The hub closes a hoist's load brake by screwing along the drive shaft, and carries the slipping handwheel. Torque: up to 30 N m either way. Distances in mm from its friction face.

Behind: a brake lining, 72 across. A nose, 23.9 across, reaches 6.2 into the hub, and would reach another 6 if the linings wore away entirely. The shaft has a right-hand thread Tr 16 x 8 P4, two starts.

In front, in this order: lining 3 (bore 32.5), handwheel web 6 (bore 32), lining 3, pressure plate 4, disc spring pressed to 1.65 (bore 25.4), nut M25 x 1.5, 8.2 high. The plate must not turn on the hub; its bore is 25.4 with flats 21.3 apart.

A stop washer is fixed to the shaft at 36, on a hexagon. It is 16 across, with a finger 7.5 wide reaching 12 from the axis; the flank that the hub meets lies on a radius. After 45 degrees of opening, or 15 to 75 depending on which of the hexagon's six places suits, the hub must meet the finger sideways, never face to face. 4,000 a year, dry.

The stack sets the lengths. A flange 72 x 6 mm carries a lining on each face. The boss, 31.9 mm across, centres wheel and linings and ends at 17, 1 mm short of the pressure plate, so the spring squeezes the linings and not the boss. A 25 mm sleeve with flats 21 apart then takes plate, spring and nut, up to 33.5.

The recess behind is 24.6 across and 12.2 deep, just what the nose needs at full wear. It stops inside the boss, where the wall is still 3.6 mm.

For the stop, a quarter of a collar is left as a lug, 5 high. It overlaps the washer by 2.5 when the linings are new. Opening 45 degrees moves the hub out by 8 x 45 / 360 = 1 mm, so the end faces stay 1.5 apart; at 75 degrees it is 1.7 mm, and they stay 0.8 apart.

Worn linings keep the lug so low. Each mm of wear turns the hub 45 degrees further shut. With the washer set at 75 degrees, the lug's other end reaches the back of the finger after 132 degrees, which is 132 x 8 / 360 = 2.9 mm of wear. A lug 6 high would still overlap the finger there by 0.6: the brake couldn't close, and the load would fall. At 5 high it passes under the finger with 0.4 to spare.

C45 is upset forged to save turning the flange from bar. Face, recess and thread are cut in one chucking to run true. Countersinks leave the thread no feather edge.

The part in CadQuery (millimetres):

```python
"""Brake hub."""

import math
import cadquery as cq

NEEDLE_W = 12
NEEDLE_Z = 23
THREAD_LEAD = 8
THREAD_PITCH = 4
THREAD_TIP = 1.4
THREAD_ANGLE = 30
NUT_BORE = 12
NUT_ROOT = 16.5
RELIEF_L = 7
BRAKE_D, FLANGE_T, LINING_T, BOSS_D = 72, 6, 3, 32
DISC_L, NOSE_D = 23, 24  # the pressure disc's nose centres ratchet and linings, and reaches into the hub
RATCHET_T = 4.8
HUB_L = 33.5
SLEEVE_D = 25
SLEEVE_AF = 21
WEB_T = 6
LUG_BORE, LUG_D, LUG_H = 16.8, 23, 5  # low enough to pass under the stop washer's finger when the linings are worn
HUB_SINK = (LUG_BORE - NUT_BORE) / 2  # both mouths of the hub's thread are countersunk past its root, so that it ends blunt
DISC_Z = NEEDLE_Z + NEEDLE_W + 1
THREAD_Z = DISC_Z + RELIEF_L / 2  # where the shaft's thread grooves begin
RATCHET_Z = DISC_Z + FLANGE_T + LINING_T
HUB_Z = RATCHET_Z + RATCHET_T + LINING_T
HUB_RECESS = DISC_Z + DISC_L + 2 * LINING_T - HUB_Z  # the hub follows the linings as they wear
WHEEL_Z = HUB_Z + FLANGE_T + LINING_T
KEYED_Z = WHEEL_Z + WEB_T + LINING_T


def turned(*section):
    """A round body from the corners of its section: (diameter, z), with a chamfer as a third size."""
    points = []
    for i, (d, z, *size) in enumerate(section):
        corner = cq.Vector(d / 2, z)
        if size:
            for near_d, near_z, *_ in (section[i - 1], section[(i + 1) % len(section)]):
                along = (cq.Vector(near_d / 2, near_z) - corner).normalized()
                points.append(corner + along * size[0])
        else:
            points.append(corner)
    return cq.Workplane("XZ").polyline(points).close().revolve(360, (0, 0), (0, 1))


def thread_grooves(root, crest, first):
    """The turns of both grooves of the brake thread, from z = first."""
    mouth = crest + math.copysign(0.4, crest - root)
    tip, wide = THREAD_TIP / 2, THREAD_TIP / 2 + abs(mouth - root) / 2 * math.tan(math.radians(THREAD_ANGLE / 2))
    turn = (
        cq.Workplane("XZ")
        .polyline([(root / 2, -tip), (mouth / 2, -wide), (mouth / 2, wide), (root / 2, tip)])
        .close()
        .sweep(cq.Wire.makeHelix(THREAD_LEAD, THREAD_LEAD, root / 2), isFrenet=True)
    )
    return [
        turn.rotate((0, 0, 0), (0, 0, 1), start).translate((0, 0, first + count * THREAD_LEAD))
        for start in (0, 180)
        for count in range(8)
    ]


def threaded_nut(blank, z):
    """Cuts the brake thread in a piece that stands at z on the shaft."""
    nut = blank
    for groove in thread_grooves(NUT_ROOT, NUT_BORE, THREAD_Z + THREAD_PITCH / 2 - THREAD_LEAD - z):
        nut = nut.cut(groove)
    return nut


def brake_hub_blank():
    boss, top = KEYED_Z - HUB_Z - 1, HUB_L + LUG_H
    return turned((NUT_BORE, HUB_RECESS, HUB_SINK), (NOSE_D + 0.6, HUB_RECESS), (NOSE_D + 0.6, 0), (BRAKE_D, 0), (BRAKE_D, FLANGE_T, 1),
                  (BOSS_D - 0.1, FLANGE_T), (BOSS_D - 0.1, boss, 0.5), (SLEEVE_D, boss), (SLEEVE_D, HUB_L - 1),
                  (LUG_D, HUB_L), (LUG_D, top, 0.4), (LUG_BORE, top), (LUG_BORE, HUB_L), (NUT_BORE, HUB_L - HUB_SINK))


hub = threaded_nut(brake_hub_blank(), HUB_Z)

# flats for the limiter plate
flats = (
    cq.Workplane("XY")
    .workplane(offset=KEYED_Z - HUB_Z - 1)
    .pushPoints([(-(SLEEVE_AF + BOSS_D) / 2, 0), ((SLEEVE_AF + BOSS_D) / 2, 0)])
    .rect(BOSS_D, BOSS_D)
    .extrude(HUB_L)
)
hub = hub.cut(flats)

# a quarter of the collar stays as the lug
collar = cq.Workplane("XY").workplane(offset=HUB_L).circle(BOSS_D / 2).extrude(LUG_H)
quarter = cq.Workplane("XY").workplane(offset=HUB_L).box(BOSS_D, BOSS_D, LUG_H, centered=False)
hub = hub.cut(collar.cut(quarter))

result = hub
```
